This deck bridges the base of a small indoor robot and carries its battery below and some electronics above. The datum is the deck's centre, with x along the robot and y across.

Two side rails support it, their screw lines at y = ±128 and their outer faces at ±144. They offer 3.7 mm holes at x = ±24. A battery hanger bolts up at x = −24 and −8, y = −48 and 16. A power module needs screws at (−16, 24) and (0, 120). A phone stand-off goes at (24, −80), and a strap's screw at (16, −40).

A cross rail stands at x = −80, and another deck begins at x = 42. The load is about 8.5 N near the middle, three times that in a jolt. Pupils will add parts with 8 mm and 3.7 mm holes on 16 mm circles. Make 20 a year.

A flat plate is enough if it survives its own holes. I take 2 mm 5052-H32, 64 mm wide and 288 mm long, so its ends finish flush with the rails' outer faces.

Sixteen 8 mm holes, two across and eight along at 32 mm spacing, each have a ring of eight 3.7 mm holes. This grid already gives the hanger, stand-off and strap their screws, and one of the module's. Five holes fall outside it and are added: four over the rails and one at (0, 120).

The weakest line crosses two rings and leaves 64 − 30.8 = 33.2 mm of metal, with a modulus of 22 mm³. A central 8.5 N over 256 mm gives 544 N·mm, or 25 MPa. A threefold jolt gives 75 MPa, about 40 % of the alloy's yield.

The plate is laser cut, brushed and anodised, with 3 mm corners.

The part in CadQuery (millimetres):

```python
"""Long deck."""

from math import cos, radians, sin
import cadquery as cq

CHANNEL = 32
HALF = CHANNEL / 2
WALL = 2
CORNER_R = 3
BIG_HOLE = 8
SMALL_HOLE = 3.7
RING_R = 8
RAIL = 288
END = RAIL / 2 - HALF  # from the deck's centre to a side rail's screw line
LONG_DECK = (64, RAIL)
LONG_DECK_RINGS = (2, 8)
LONG_DECK_HOLES = [(x, y) for x in (-24, 24) for y in (-END, END)] + [(0, END - RING_R)]


def ring(x=0, y=0, count=8, start=0, radius=RING_R):
    """Centres of the holes round a large one."""
    turns = [radians(start + 360 * k / count) for k in range(count)]
    return [(x + radius * cos(t), y + radius * sin(t)) for t in turns]


def row(length, pitch, margin):
    """Evenly spaced places along a length that is centred on zero."""
    return [margin - length / 2 + k * pitch for k in range(int((length - 2 * margin) / pitch) + 1)]


def deck_rings(counts):
    return [(x, y) for x in row(counts[0] * CHANNEL, CHANNEL, HALF) for y in row(counts[1] * CHANNEL, CHANNEL, HALF)]


size = LONG_DECK
counts = LONG_DECK_RINGS
extra = LONG_DECK_HOLES

rings = deck_rings(counts)
result = (
    cq.Workplane("XY")
    .box(*size, WALL, centered=(True, True, False))
    .edges("|Z")
    .fillet(CORNER_R)
    .faces(">Z")
    .workplane(origin=(0, 0, 0))
    .pushPoints(rings)
    .hole(BIG_HOLE)
    .pushPoints([*extra, *(p for c in rings for p in ring(*c))])
    .hole(SMALL_HOLE)
)
```
